- Hangs a robot's arm joint from its frame.
- Datum: the joint's horizontal axis, and the upright plane where the arm's bearing housing seats. "Inboard" is toward the robot's middle.
- Frame: two parallel 25 mm square tubes run toward the arm, 61.8 before and behind the axis. Their tops are 80 above it and they end 14 inboard.
- Each tube has M6 bolt holes 29 and 63 inboard.
- Housing outside, gearbox inside: the gearbox's 32 mm spigot, 6 long, reaches into the housing's bore and centres it. Four M5 screws on a 55 circle, at 45°, hold both. The housing's flange is 68 across.
- Worst load: 150 N outward on the hand with the arm swung fully back, 462 below and 165 ahead of the axis.
- Dry indoor use; 240 a year.

The hand load decides this piece. Seen from the top flange it is 150 N × 544 mm = 82 N m. I laser-cut 4 mm plate and bend it once into an angle: the flange lies on both tubes and the web hangs down to the joint.

The flange is 154 mm wide. Across the two outer bolt holes 140 mm remain, so W = 140 × 4²/6 = 374 mm³ and the stress is about 220 MPa. Mild steel with a yield of 235 MPa would leave a margin of only 1.1; S355 gives 1.6.

Below the bend the web keeps its full width until 35 mm above the axis. It then tapers to 64 mm at the bottom, where the bolted housing stiffens it. A 32.2 mm hole lets the gearbox's spigot through; 2 mm of it stand out on the far side and centre the housing.

The model, in build123d:

```python
"""Shoulder bracket."""

import math
from build123d import *

LEAN = 10
NECK_Z = 1200  # height over the floor where the frame's leaning plane meets y = 0; the rear posts stand 70 behind that plane
SHOULDER_Y, SHOULDER_Z = 41, 965
SIDES = (1, -1)  # the robot's left, right
UP = (0, 0, 1)
CUT, KEEP = Mode.SUBTRACT, Mode.INTERSECT
ACROSS = Plane.YZ.location
FACING = Plane.XZ.location


def sin(a):
    return math.sin(math.radians(a))


def cos(a):
    return math.cos(math.radians(a))


PLATE = 4
BEND = 1.5
CLEAR = {2: 2.4, 3: 3.4, 4: 4.5, 5: 5.5, 6: 6.6, 8: 9}
CHASSIS_Z = 30
DECK_Z = CHASSIS_Z + PLATE
TUBE = 25
RAIL_Z = DECK_Z + PLATE
BEAM_Z = 1020
BEAM_TOP = BEAM_Z + TUBE
POST_W = -70
REAR_POST = tuple(((NECK_Z - z) * sin(LEAN) - POST_W) / cos(LEAN) for z in (RAIL_Z, BEAM_Z))  # y of a rear post at its foot and under the rear tube
ARM_BOX = dict(width=46, half=32, worm=25, bore=14, key=5, spigot=32, circle=55, screw=5, motor=42, length=115, plug_side=1, ports={"motor": ("JST VH 2", 0, 0)})
SHOULDER_X, SHOULDER_BOLTS_X = 209, (146, 180)


def rods(d, span, points=((0, 0),), mode=Mode.ADD, at=Location()):
    """Cylinders along the z of a frame."""
    add([at * Solid.make_cylinder(d / 2, abs(span[1] - span[0]), Plane((x, y, min(span)))) for x, y in points], mode=mode)


def holes(d, span, points=((0, 0),), at=Location()):
    rods(d, span, points, CUT, at)


def prism(outline, span, mode=Mode.ADD, at=Location()):
    add([at * Solid.extrude(Pos(0, 0, min(span)) * face, (0, 0, abs(span[1] - span[0]))) for face in outline.faces()], mode=mode)


def circle(d, count, first=0):
    return [(d / 2 * cos(first + 360 * k / count), d / 2 * sin(first + 360 * k / count)) for k in range(count)]


def rounded(corners, r):
    with BuildSketch(mode=Mode.PRIVATE) as outline:
        with BuildLine():
            Polyline(*corners, close=True)
        make_face()
        fillet(outline.vertices(), r)
    return outline.sketch


def bent(corners, t):
    """The section of a bent sheet, from the corners of its middle line."""
    points = [Vector(p) for p in corners]
    across = [(b - a).normalized().cross(Vector(UP)) * t / 2 for a, b in zip(points, points[1:])]
    shifts = [across[0], *(a + b for a, b in zip(across, across[1:])), across[-1]]
    with BuildSketch(mode=Mode.PRIVATE) as section:
        with BuildLine():
            Polyline(*(p + s for p, s in zip(points, shifts)), *(p - s for p, s in zip(points[::-1], shifts[::-1])), close=True)
        make_face()
        for k in range(1, len(points) - 1):
            inside = shifts[k] if across[k - 1].dot(points[k + 1] - points[k]) > 0 else -shifts[k]
            fillet(section.vertices().sort_by_distance(points[k] + inside)[0], BEND * t)
            fillet(section.vertices().sort_by_distance(points[k] - inside)[0], BEND * t + t)
    return section.sketch


def outward(side, x, y, z):
    """The frame on an axis across the robot: z outward, x up."""
    return Plane((side * x, y, z), UP, (side, 0, 0)).location


def gearbox_face(box, at):
    holes(box["spigot"] + 0.2, (-PLATE, 0), at=at)
    holes(CLEAR[box["screw"]], (-PLATE, 0), circle(box["circle"], 4, 45), at)


top, beam = BEAM_TOP - SHOULDER_Z + PLATE / 2, REAR_POST[1] - SHOULDER_Y
half = beam + 15
with BuildPart() as bracket:
    prism(bent([(-77, top), (-PLATE / 2, top), (-PLATE / 2, -45)], PLATE), (-half, half), at=FACING)
    prism(rounded([(-half, 120), (-half, 35), (-32, -38), (32, -38), (half, 35), (half, 120)], 12), (-90, 10), KEEP, ACROSS)
    gearbox_face(ARM_BOX, outward(1, 0, 0, 0))
    holes(CLEAR[6], (top - 3, top + 3), [(x - SHOULDER_X, s * beam) for x in SHOULDER_BOLTS_X for s in SIDES])

result = bracket.part
```
